This is a toy robot's left arm, which rocks through about 27 degrees as the robot drives. It carries nothing but its own claw and wheel. 30,000 a year.

Datum: the shoulder's axis and the face of the frame's boss there. A screw with a shoulder 4 mm thick and 6.2 long holds the arm to that boss. A rocking wheel turns on a second such screw, 12.9 mm ahead and 24.1 below. The screw's 3 mm thread goes into the arm, and its washer lies 9.1 mm outside the datum face. The robot's track passes under that point, as near as 4.3 mm to the screw's axis.

A forked claw clips on 52.5 mm ahead and 7.8 below. Its sprung legs have lands 4.9 mm apart, centred 2.8 mm outside the datum, with pips of 1.9 mm that reach in to 4 mm apart. The child sets its angle, and it should stay put. The arm itself forms the other, fixed finger.

The claw's lands set the thickness: 5.2 mm at the wrist, which they squeeze, with 2 mm holes for the pips. Ramps on the wrist's edge spread the legs as the claw is pushed on, so it needs no tool.

Solid ABS 5.2 mm thick would sink and cool slowly. I flute the upper arm, forearm and crank from both sides, leaving 1.2 mm ribs round a flat 2.4 mm web, and core out the shoulder to a floor of 1.5 mm. It is parted in its middle plane.

Flutes in the forearm alone don't go far enough. An upper arm with only a row of three 2.2 mm holes keeps 3.4 mm or more solid beside them, and a crank without flutes is solid for 4 mm up to its pilot hole. A raised middle on the web makes the forearm 3.8 mm thick. These would sink. So the upper arm's flutes are 6.6 mm wide and run from the shoulder's rim to the elbow. From there, flutes 4.4 mm wide and as deep run on into the crank and end 2.2 mm short of its pilot hole.

Without a pocket, the wrist has a solid lump nearly 5 mm across beside the claw's hole, and a sink there costs the claw some of its grip. Each face of the wrist therefore has a pocket 2.4 mm across and 1.4 deep, 5.2 mm ahead of the wrist's centre and 1.5 above. Behind the claw's hole, the flute comes within 2.2 mm of it. That leaves no lump over 3 mm across, and the claw's lands still bear on the full face.

The shoulder's bore is 4.25 mm on the 4 mm screw. Its hub is 5.8 mm long, which leaves 0.4 mm of end play on a 6.2 mm shoulder, so the arm rocks freely with the screw tight.

A short crank hangs down to the wheel's axis. It is 6.8 mm wide, so it clears the track by 0.9 mm, and has a boss out to the washer with a 2.4 mm pilot hole. The fixed finger curves forward from the wrist.

The model, in CadQuery:

```python
"""Left arm. x runs to the rear, y up and z outward from the shoulder's axis; z = 0 is the arm's middle plane, 2.8 mm outside the datum face."""

from math import atan2, cos, degrees, hypot, radians, sin, tan
import cadquery as cq

DRAFT = 1
FINE_DRAFT = 0.6  # on faces that seat or guide
WALL = 1.5
LEAD_IN = 0.3
PLAY = 0.2  # between moulded pieces that move
PILOT = 2.4
ARM_X = 44
ARM_T = 5.2
SHOULDER_R, SHOULDER_LUGS, SHOULDER_LUG_H = 8.3, [(2, 22), (40, 70)], 2.2
JOURNAL = 4
ELBOW, WRIST, WRIST_R, CRANK = (-19, -16.5), (-50, -13), 7.7, (-12.9, -24.1)
UPPER_W, FORE_W, ARM_RIB, ARM_WEB = 9, 11.5, 1.2, 2.4
THUMB = [(-6, -1.8), (-13.3, -5.2), (-21.5, 1.5)]  # from the wrist
KNUCKLE, KNUCKLE_D, KNUCKLE_RAMP = (-2.5, 5.2), 2, 1.2
CLAW_PIP = 0.6
ROLLER_X = 54
ROLLER_IN = 3
CRANK_D = 6.8
WASHER_T = 0.5
WASHER_X = ROLLER_X - ROLLER_IN - PLAY - WASHER_T


def polar(radius, angle, centre=(0, 0)):
    return centre[0] + radius * cos(radians(angle)), centre[1] + radius * sin(radians(angle))


def disc(d, start, end, centre=(0, 0), angle=DRAFT):
    """A disc of d at z = start, its wall leaning in by the draft towards z = end."""
    height = abs(end - start)
    return cq.Solid.makeCone(
        d / 2,
        d / 2 - height * tan(radians(angle)),
        height,
        cq.Vector(*centre, start),
        cq.Vector(0, 0, 1 if end > start else -1),
    )


def stroke(a, b, width, start, end):
    """A drafted band with round ends from a to b, drawn upwards from z = start."""
    return (
        cq.Workplane("XY", origin=((a[0] + b[0]) / 2, (a[1] + b[1]) / 2, start))
        .slot2D(hypot(b[0] - a[0], b[1] - a[1]) + width, width, degrees(atan2(b[1] - a[1], b[0] - a[0])))
        .extrude(end - start, taper=DRAFT)
    )


def grown(points, by):
    """The counterclockwise outline with its sides moved out and its corners kept sharp."""
    moved = []
    for a, b, c in zip([points[-1], *points[:-1]], points, [*points[1:], points[0]]):
        l1, l2 = hypot(b[0] - a[0], b[1] - a[1]), hypot(c[0] - b[0], c[1] - b[1])
        n1 = (b[1] - a[1]) / l1, (a[0] - b[0]) / l1
        n2 = (c[1] - b[1]) / l2, (b[0] - c[0]) / l2
        k = by / (1 + n1[0] * n2[0] + n1[1] * n2[1])
        moved.append((b[0] + k * (n1[0] + n2[0]), b[1] + k * (n1[1] + n2[1])))
    return moved


def hole(d, start, end, centre=(0, 0), draft=0):
    """The core of a hole of d at start, where it has a lead-in."""
    lead, far = LEAD_IN if end > start else -LEAD_IN, d / 2 - abs(end - start) * tan(radians(draft))
    return (
        cq.Workplane("XZ", origin=(*centre, 0))
        .polyline([(0, start), (d / 2 + LEAD_IN, start), (d / 2, start + lead), (far, end), (0, end)])
        .close()
        .revolve(360, (0, 0, 0), (0, 1, 0))
    )


ARM_OUT = ARM_X + ARM_T / 2 + 0.6


def at_wrist(point):
    return WRIST[0] + point[0], WRIST[1] + point[1]


half, boss_end = ARM_T / 2, WASHER_X - ARM_X
web = ARM_WEB / 2
thumb = [at_wrist(p) for p in THUMB]

plan = (
    cq.Workplane(obj=disc(2 * SHOULDER_R, 0, half))
    .union(stroke((0, 0), ELBOW, UPPER_W, 0, half))
    .union(stroke(ELBOW, WRIST, FORE_W, 0, half))
    .union(stroke(ELBOW, CRANK, CRANK_D, 0, half))
    .union(disc(2 * WRIST_R, 0, half, WRIST))
    .union(stroke(thumb[1], thumb[2], 2, 0, half))
    .union(stroke(thumb[0], thumb[1], 2.5, 0, half))
)

# the flute of the inner face
land = [at_wrist(p) for p in [(-9, -6), (-3, -3.5), (-2.5, 1.5), (0.7, 3), (0.7, 9), (-9, 9)]]
land_foot = grown(land, (half - web) * tan(radians(DRAFT)))
claw_land = cq.Solid.makeLoft(
    [
        cq.Wire.makePolygon([cq.Vector(x, y, -half) for x, y in land], close=True),
        cq.Wire.makePolygon([cq.Vector(x, y, -web) for x, y in land_foot], close=True),
    ],
    True,
)
flute = (
    stroke((0, 0), ELBOW, UPPER_W - 2 * ARM_RIB, -half, -web)
    .union(stroke(ELBOW, WRIST, FORE_W - 2 * ARM_RIB, -half, -web))
    .union(stroke(ELBOW, CRANK, CRANK_D - 2 * ARM_RIB, -half, -web))
    .union(disc(2 * (WRIST_R - ARM_RIB), -half, -web, WRIST))
    # the shoulder's rim and the wall round the crank's pilot hole stay
    .cut(disc(2 * SHOULDER_R, -half, -web, angle=-DRAFT))
    .cut(disc(CRANK_D, -half, -web, CRANK, angle=-DRAFT))
    .cut(claw_land)
    .union(disc(2.4, -half, -web, at_wrist((-5.2, 1.5))))  # keeps the wrist from sinking beside the claw's lands
)

# they spread the claw's legs as it is clipped on
ramps = (
    cq.Workplane("XZ")
    .polyline([
        (WRIST_R - KNUCKLE_RAMP, half),
        (WRIST_R + KNUCKLE_RAMP, half - 2 * CLAW_PIP - 0.2),
        (WRIST_R + KNUCKLE_RAMP, half),
    ])
    .close()
    .extrude(2, both=True)
    .rotate((0, 0, 0), (0, 0, 1), degrees(atan2(KNUCKLE[1], KNUCKLE[0])))
    .translate((*WRIST, 0))
)

arm = (
    plan.union(plan.mirror("XY"))
    .cut(ramps)
    .cut(ramps.mirror("XY"))
    .cut(flute)
    .cut(flute.mirror("XY"))
    .cut(disc(2 * (SHOULDER_R - ARM_RIB), half, -half + WALL))
)

# on the shoulder's rim
rim = (
    cq.Workplane("XY", origin=(0, 0, half))
    .circle(SHOULDER_R - 0.1)
    .circle(SHOULDER_R - ARM_RIB + 0.05)
    .extrude(SHOULDER_LUG_H)
)
for span in SHOULDER_LUGS:
    sector = (
        cq.Workplane("XY", origin=(0, 0, half))
        .polyline([(0, 0), *[polar(2 * SHOULDER_R, angle) for angle in span]])
        .close()
        .extrude(SHOULDER_LUG_H)
    )
    arm = arm.union(rim.intersect(sector))

knuckle_holes = (
    cq.Workplane("XY", origin=(0, 0, -half))
    .pushPoints([at_wrist(KNUCKLE), at_wrist((-5.4, -2.2))])
    .circle(KNUCKLE_D / 2)
    .extrude(ARM_T)
)
arm = (
    arm.union(disc(7.2, -half + WALL, ARM_OUT - ARM_X))
    .cut(hole(JOURNAL + 0.25, -half, ARM_OUT - ARM_X, draft=FINE_DRAFT))
    .cut(disc(3.6, half, -half, WRIST))
    .cut(knuckle_holes)
    .union(disc(CRANK_D - 0.3, half, boss_end, CRANK))
    .cut(hole(PILOT, boss_end, -half, CRANK, draft=FINE_DRAFT))
)

result = arm
```
